This cover closes a cart's push-button box and carries its three switches: an emergency stop with a 38 mm head and two buttons with 29 mm collars. All need 22.3 mm panel holes and reach 36 mm down from the panel's outer face. It drops over a base 68.2 × 146 mm whose long walls hold M4 nuts 55 mm each side of the middle, 13 mm above the base's underside. A 28 mm pipe runs lengthwise under the base, touching that underside and passing beneath both ends of the cover. Two screws that clip the base to the pipe end 10 mm above the underside, 45 mm each side of the middle and under the row of switches. Cables of 7, 4 and 3 mm come in at one end through a grommet for a 16 mm hole. Hands slap the stop with about 100 N; the box may stand 80 mm high. 100 are needed a year, for indoor use.

A five-sided lid folded from one blank of 1.5 mm DC01 needs no weld; its corners stay as narrow seams, which will do indoors. It is laser cut and powder coated.

Outside it measures 72 × 150 mm, so it clears the base by 0.4 mm at each side and 0.5 at each end. Its top is 56 mm up, which leaves 20 mm between the switches and the base's underside for the base's floor and the wires. Under the stop and the end button the clip screws take half of that, and 10 mm stays free. The rim stops 1 mm above that underside, so the ends don't ride on the pipe.

The stop is 50 mm from its neighbour and the two buttons are 40 apart. That leaves 16.5 mm beside the stop's head, room to hit it alone. The row lies 6 mm off centre to leave a lane for the cables, whose grommet hole is 18 mm to the other side.

Four 4.5 mm holes meet the base's nuts.

The part in CadQuery (millimetres):

```python
"""Switch cover."""

import cadquery as cq

COVER_T = 1.5
SWITCH_BOX = (72, 150, 56)
SWITCH_COVER_SCREWS = 110
BUTTONS = (-45, 5, 45)
X_BUTTONS = -6
GROMMET = 16
GROMMET_AT = (18, 26)
CLEARANCE = {3: 3.4, 4: 4.5, 5: 5.5, 6: 6.6, 8: 9}  # ISO 273, medium


def channel(t, width, length, top, rim):
    """A sheet folded down along both long sides, its walls running on past the bends towards the corners."""
    bend, gap = 2 * t, t + 0.3
    base = cq.Workplane("XY", origin=(0, 0, rim))
    centered = (True, True, False)
    outside = (
        base.box(width, length - 2 * bend, top - rim, centered=centered)
        .edges("|Y and >Z")
        .fillet(bend)
    )
    inside = (
        base.box(width - 2 * t, length - 2 * bend, top - t - rim, centered=centered)
        .edges("|Y and >Z")
        .fillet(t)
    )
    walls = (
        base.pushPoints([(-(width - t) / 2, 0), ((width - t) / 2, 0)])
        .rect(t, length - 2 * gap)
        .extrude(top - bend - t - rim)
    )
    return outside.cut(inside).union(walls)


def hood(t, width, length, top, rim):
    """A folded box, open below, by its outside sizes."""
    across = channel(t, width, length, top, rim)
    along = channel(t, length, width, top, rim).rotate((0, 0, 0), (0, 0, 1), 90)
    return across.union(along)


w, length, high = SWITCH_BOX

# IEC 60947-5-1 panel holes
buttons = (
    cq.Workplane("XY")
    .pushPoints([(X_BUTTONS, y) for y in BUTTONS])
    .circle(22.3 / 2)
    .extrude(2 * high)
)
screws = (
    cq.Workplane("YZ")
    .pushPoints([(-SWITCH_COVER_SCREWS / 2, 13), (SWITCH_COVER_SCREWS / 2, 13)])
    .circle(CLEARANCE[4] / 2)
    .extrude(w, both=True)
)
grommet = (
    cq.Workplane("XZ", origin=(0, length / 2 - 5, 0))
    .center(*GROMMET_AT)
    .circle(GROMMET / 2)
    .extrude(-10)
)

result = hood(COVER_T, w, length, high, 1).cut(buttons).cut(screws).cut(grommet)
```
